- Closes the open end of a drilled water channel inside a tap's body, for good.
- Datum: where the channel's conical seat is 9.4 mm across, on the channel's axis. Just outside it, the hole is 9.6 mm across.
- Channel, inward from there: a 118° cone from 9.4 mm across down to an 8.5 mm reamed bore, which ends at 2.4 mm; then M8x1 to 10 mm.
- O-ring: 6 x 1.5 mm.
- Another part closes the space outside: nothing may stand more than 3.5 mm out from the datum.
- Pressure: 25 bar in test, which pushes with 142 N.
- Water up to 65 °C on both sides.
- It must go in from the front, where there's no room for a spanner round it.
- Two per tap, so 8,000 a year.

With 3.5 mm of headroom and no space beside the head, the drive has to be inside. The head is 9.4 mm across and 3 mm high, with a broached 4 mm hexagon socket 3 mm deep. The 4.1 mm pilot goes 1 mm deeper for the chips.

Under the head a short cone matches the drilled seat. It stops the plug metal to metal, with the O-ring still in the reamed bore. The ring's squeeze is radial, so it doesn't depend on the fitter's arm. The ring sits in a 2.1 mm groove with a 6.1 mm root, and the 8.5 mm bore presses its cord from 1.5 to 1.2 mm.

The M8x1 thread is 6 mm long, ample for 142 N, and has a 0.6 mm lead-in. Turned brass CW617N needs no plating in here.

The model, in OpenSCAD:

```openscad
// Channel plug.

$fn = 96;

EDGE = 0.3;  // broken edges
LEAD = 0.6;  // lead-ins of threads and seals
PLAY = 0.1;
POINT = tan(31);
SQUEEZED = 1.2;
GLAND = 2.1;
PLUG_THREAD = 8;
PLUG_L = 8.4;
PLUG_SEAL_D = 8.5;
PLUG_HEAD_D = 9.4;
PLUG_HEAD = 3;
PLUG_KEY = 4;
PLUG_PILOT = 4.1;
PLUG_KEY_DEPTH = 3;
PLUG_ROOT = PLUG_SEAL_D - 2 * SQUEEZED;
PLUG_CONE = POINT * (PLUG_HEAD_D - PLUG_SEAL_D + PLAY) / 2;
PLUG_GLAND = PLUG_CONE + GLAND;
eps = 0.01;

// A hole that ends in the drill's point.
module drill(d, start, end) {
    rotate_extrude()
        polygon([
            [0, start + eps],
            [d / 2, start + eps],
            [d / 2, end],
            [0, end - POINT * d / 2],
        ]);
}

module plug() {
    rotate_extrude()
        polygon([
            [0, -PLUG_L],
            [PLUG_THREAD / 2 - LEAD, -PLUG_L],
            [PLUG_THREAD / 2, -PLUG_L + LEAD],
            [PLUG_THREAD / 2, -PLUG_GLAND],
            [PLUG_ROOT / 2, -PLUG_GLAND],
            [PLUG_ROOT / 2, -PLUG_CONE],
            [(PLUG_SEAL_D - PLAY) / 2, -PLUG_CONE],
            [PLUG_HEAD_D / 2, 0],
            [PLUG_HEAD_D / 2, PLUG_HEAD - EDGE],
            [PLUG_HEAD_D / 2 - EDGE, PLUG_HEAD],
            [0, PLUG_HEAD],
        ]);
}

// PLUG_KEY is the width across flats.
module key() {
    translate([0, 0, PLUG_HEAD - PLUG_KEY_DEPTH])
        cylinder(d = PLUG_KEY / cos(30), h = PLUG_KEY_DEPTH + eps, $fn = 6);
}

difference() {
    plug();
    drill(PLUG_PILOT, PLUG_HEAD, PLUG_HEAD - PLUG_KEY_DEPTH - 1);
    key();
}
```
